- Closes an opening in the bumper of a robot vacuum. An infrared sensor behind it looks sideways to follow walls; dust and fingers must stay out, and the electronics shouldn't be seen.
- The opening is 35.8 mm wide and 10 mm high with 3 mm corners, from 40 to 50 mm above the floor. It lies 28.7 to 64.5 mm ahead of the robot's centre and is cut straight sideways through the wall.
- The bumper's inner face there has a radius of 162.8 mm about the robot's centre at mid-height, and leans inward by 0.6 degrees as it rises.
- 5 mm is free behind that face over the bumper's whole travel.
- The bumper strikes furniture at 0.3 m/s many times a day.
- 60,000 a year.

The sensor needs infrared to pass while the eye sees only a dark pane, and the bumper keeps getting knocked. I choose smoked, infrared-passing polycarbonate, which is tougher than acrylic, and injection-mould it.

The pane sits behind the wall, so a knock presses on the bumper and not on the pane's edge. Its outer face copies the wall's radius and lean, which keeps the glue line even. It is 16 mm high and spans 16 degrees, about 45 mm along the curve. That overlaps the opening by 3 mm above and below and by at least 3 mm at the ends, enough for glue outside the sensor's view.

I make it 1.5 mm thick throughout: well inside the 5 mm of room, and with no steps or ribs to bend the beam. The gate goes on the lower edge, where the bumper hides its mark.

The part in CadQuery (millimetres):

```python
"""Side window. The origin is on the floor under the robot's centre, and y points ahead.
The pane is drawn straight ahead, about +y; in the robot it sits turned 73.5 degrees to the right about z."""

import cadquery as cq

WALL = 2
R = 165
WAIST = 21
SHOULDER = 72
SHOULDER_R = 164.5
SIDE_WINDOW = (67, 80, 40, 50)                 # degrees from the nose, and heights


def wall_r(z):
    """The inside of the rear wall and of the bumper at that height."""
    return R - WALL - (R - SHOULDER_R) * (z - WAIST) / (SHOULDER - 1 - WAIST)


z0 = SIDE_WINDOW[2] - 3
z1 = SIDE_WINDOW[3] + 3
arc = SIDE_WINDOW[1] - SIDE_WINDOW[0] + 3

glass = (
    cq.Workplane("XZ")
    .polyline([(wall_r(z0), z0), (wall_r(z1), z1), (wall_r(z1) - 1.5, z1), (wall_r(z0) - 1.5, z0)])
    .close()
    .revolve(arc, (0, 0, 0), (0, 1, 0))
    .rotate((0, 0, 0), (0, 0, 1), 90 - arc / 2)
)

result = glass
```
